The gate of a miniature wire cart has two side legs of 1.8 mm wire. Near the top, 6 mm below the hinge, something has to tie them together and hold the upper ends of four upright wires.

At that height the legs' centres are 58.1 mm apart, and the tie lies across their front faces. The uprights are 1.6 mm thick, stand 5.2 and 15.6 mm either side of the middle, and lie behind the tie. The basket leaves 64 mm between its sides. A finger may push on the middle with 5 N. The ends must not catch a hand or the basket. One per cart makes 200,000 a year, and some will stand in a damp bathroom.

A straight piece of mild steel wire is enough, straightened from coil and cut to length. I use 1.6 mm, the same as the uprights, so that the crossings weld evenly. If it carried the 5 N alone between the legs, it would see 5 x 58.1 / 4 / 0.40 = 181 MPa, still under 235, and in fact the uprights share the push.

At 60 mm its ends finish level with the outer faces of the legs. They cover the full weld on each side, and nothing stands out to catch on the basket. Both ends have a 0.2 mm chamfer. Chrome goes on after welding.

CAD program (OpenSCAD, mm):

```openscad
// Gate top wire.

$fn = 96;

MESH_D = 1.6;
FRAME_D = 1.8;
END_CHAMFER = 0.2;
GATE_H = 48.8;
GATE_EYES_W = 59.5;
GATE_FOOT_W = 48.5;
GATE_TOP_AT = 6;

function gate_wire_length(at) =
    ceil(GATE_EYES_W + (GATE_FOOT_W - GATE_EYES_W) * at / GATE_H + FRAME_D);

length = gate_wire_length(GATE_TOP_AT);

module chamfered_wire(d, l, c) {
    r = d / 2;
    rotate([0, 90, 0])
        rotate_extrude()
            polygon([
                [0, -l / 2],
                [r - c, -l / 2],
                [r, -l / 2 + c],
                [r, l / 2 - c],
                [r - c, l / 2],
                [0, l / 2]
            ]);
}

chamfered_wire(MESH_D, length, END_CHAMFER);
```
